- Houses the sliding hinge parts inside a plastic spectacle side, and anchors them there.
- Datum: pivot axis; x rearwards, z towards the head.
- Slider: 3.64 mm wide, z -4.17 to -1.48, rear end at x 15.8, must run freely lengthwise.
- Follower's end block: 3.64 mm wide, x 16 to 18.7, drawn up against a face at z -1.45 by an M1.4 screw at x 17.2. The screw's 2.1 mm head comes from the head side.
- Hinge eyes swing ahead of x 2.7, inwards of z -1.45.
- Plastic side: z -5.2 to -0.5, at least 6 mm high; it must cover the housing.
- Core wire, stainless 304: a blade 2.74 x 0.56 mm, centred at z -2.2, joins the rear and needs 3 mm of lap.
- It is pushed into the warm plastic, core first.
- 174 N·mm from the side's end; sweat.
- 10,000 a year; the parts inside must be replaceable.

A closed sleeve keeps the plastic out of the mechanism and lets the worn parts draw out of its mouth. A cavity this narrow and nearly 20 mm deep would be slow to machine, so the box is metal injection moulded round a side core. Stainless 316 resists sweat and welds to the core without turning brittle.

The cavity is 3.7 x 2.75 mm, 0.03 mm clear of the slider on each face. Walls of 0.4 mm make the outside 4.5 x 3.55 mm, which leaves 0.55 mm of plastic on the head side and 0.6 mm on the other. The end load is spread along the slider: 174 N·mm over 13 mm is 13 N on the walls.

The roof starts at x 2.7, behind the swinging eyes. A 1.5 mm hole passes the screw, whose head clamps on steel. At the rear a 3 mm wedge carries the blade on a flat seat and opens the way into the warm plastic. The long outer edges are rounded 0.4 mm.

The part in OpenSCAD (millimetres):

```openscad
// Spring box. A closed sleeve in the temple. With the box screw out, follower, slider and spring draw out of its mouth as one insert.

$fn = 96;
eps = 0.01;

END_ROOM = 0.2;
SCREW_X = 17.2;
HOLE = 1.5;
BOX_START = -1;
MOUTH = 2.7;
BOX_END = 19.5;
BOX_WALL = 0.4;
CAVITY_WIDE = 3.7;
CAVITY_HIGH = 2.75;
FOLLOWER_END = 18.7;
CORE_D = 1.4;
CORE_LAP = 3;
INNER_Z = -0.5;
BUTT_THICK = 4.7;
TAIL_THICK = 3.4;
SKIN = 0.55;
CORE_Z = INNER_Z - TAIL_THICK / 2;
BLADE_THICK = 0.4 * CORE_D;
BOX_TOP = INNER_Z - SKIN;
ROOF = BOX_TOP - BOX_WALL;
FLOOR = ROOF - CAVITY_HIGH;
BOX_BOTTOM = FLOOR - BOX_WALL;
BOX_WIDE = CAVITY_WIDE + 2 * BOX_WALL;

// The spring box's outside, with the wedge on which the core's blade lies and which opens the way into the acetate.
module box_shell(start) {
    seat = CORE_Z - BLADE_THICK / 2;
    end = BOX_END + CORE_LAP;
    intersection() {
        // Side profile
        rotate([90, 0, 0])
            linear_extrude(BOX_WIDE + 2 * eps, center = true)
                polygon([
                    [start, BOX_BOTTOM],
                    [BOX_END, BOX_BOTTOM],
                    [end, seat - BOX_WALL],
                    [end, seat],
                    [BOX_END, seat],
                    [BOX_END, BOX_TOP],
                    [start, BOX_TOP],
                ]);
        // Cross-section with its rounded long edges
        translate([start - eps, 0, (BOX_TOP + BOX_BOTTOM) / 2])
            rotate([90, 0, 90])
                linear_extrude(end - start + 2 * eps)
                    offset(r = BOX_WALL)
                        square([BOX_WIDE - 2 * BOX_WALL, BOX_TOP - BOX_BOTTOM - 2 * BOX_WALL], center = true);
    }
}

// Room at the butt for the eyes, the pivot screw and its nut.
module rebate() {
    translate([-MOUTH, -BUTT_THICK, ROOF])
        cube([2 * MOUTH, 2 * BUTT_THICK, BUTT_THICK]);
}

// The cavity reaches slightly up into the rebate at the mouth.
module cavity() {
    end = FOLLOWER_END + END_ROOM;
    rotate([90, 0, 0])
        linear_extrude(CAVITY_WIDE, center = true)
            polygon([
                [BOX_START - eps, FLOOR],
                [end, FLOOR],
                [end, ROOF],
                [MOUTH, ROOF],
                [MOUTH, ROOF + eps],
                [BOX_START - eps, ROOF + eps],
            ]);
}

module screw_hole() {
    translate([SCREW_X, 0, ROOF - eps])
        cylinder(d = HOLE, h = BOX_WALL + 2 * eps);
}

difference() {
    box_shell(BOX_START);
    cavity();
    rebate();
    screw_hole();
}
```
